- One of three that latch a starter drive by moving outward at speed; 60,000 a year.
- Datum: the shaft's axis. Closed, the three rest on a 20 mm sleeve.
- A plate in front and a washer behind stand 5.9 mm apart.
- Two parallel tabs rise 4.6 mm from the plate. Their outer faces are 8.2 mm apart, they are 1 mm thick, and they span 11.8 to 16.6 mm from the axis.
- The surrounding cup has a 44 mm bore when the weights are closed and 47 mm when they may open, with a 45 degree shoulder between.
- A garter spring of 2 mm coil rings all three next to the plate. Its tension is 1.2 N closed, and it gains 0.04 N/mm.
- Stay closed below 1,000 rpm, be open by 1,400, and at 2,000 hold against 3.4 N each on the shoulder.
- Greased.

Mass sets the speeds, so I fill the space: a 116 degree segment from 10 to 21.4 mm radius, 5.6 mm thick. It clears the closed cup by 0.6 mm and can move out 2.1 mm.

In sintered steel of 7.0 g/cm³ it weighs 11.4 g. The garter draws it in with 2 × 1.2 × sin 60° = 2.1 N, so it starts out near 1,100 rpm and is fully open near 1,200. At 2,000 rpm it pulls with 0.0114 × 0.0154 × 209² = 7.7 N, against 2.8 N from the garter and 3.4 N from the shoulder.

Pressing and sintering suits 60,000 flat segments, but allows no undercut. The garter therefore sits in an open rebate, 2.3 mm deep, which the plate closes.

Two slots, open inward, take the tabs. Their outer walls guide with 0.12 mm of play a side; the inner walls stay clear.

The model, in OpenSCAD:

```openscad
// Weight.

$fn = 96;

FILLET = 0.5;
SLEEVE_D = 20;
WEIGHT_R = 21.4;
WEIGHT_T = 5.6;
WEIGHT_SPAN = 116;
GARTER_SEAT = 18.8;
REBATE = 2.3;
PLATE_T = 1;
TAB_Y = 3.6;
// a weight's slots; it is guided by their outer walls
SLOT_W = 1.9;
SLOT_END = 16.9;
SLOT_PLAY = 0.12;

slot_y = TAB_Y + PLATE_T / 2 + SLOT_PLAY - SLOT_W / 2;

eps = 0.01;

module weight() {
    rotate([0, 0, -WEIGHT_SPAN / 2])
        rotate_extrude(angle = WEIGHT_SPAN)
            polygon([
                [SLEEVE_D / 2, 0], [GARTER_SEAT, 0], [GARTER_SEAT, REBATE], [WEIGHT_R, REBATE],
                [WEIGHT_R, WEIGHT_T], [SLEEVE_D / 2, WEIGHT_T]
            ]);
}

module slots() {
    for (y = [slot_y, -slot_y])
        translate([SLOT_END - GARTER_SEAT / 2, y - SLOT_W / 2, -eps])
            linear_extrude(height = WEIGHT_T + 2 * eps)
                offset(r = FILLET)
                    offset(delta = -FILLET)
                        square([GARTER_SEAT / 2, SLOT_W]);
}

difference() {
    weight();
    slots();
}
```
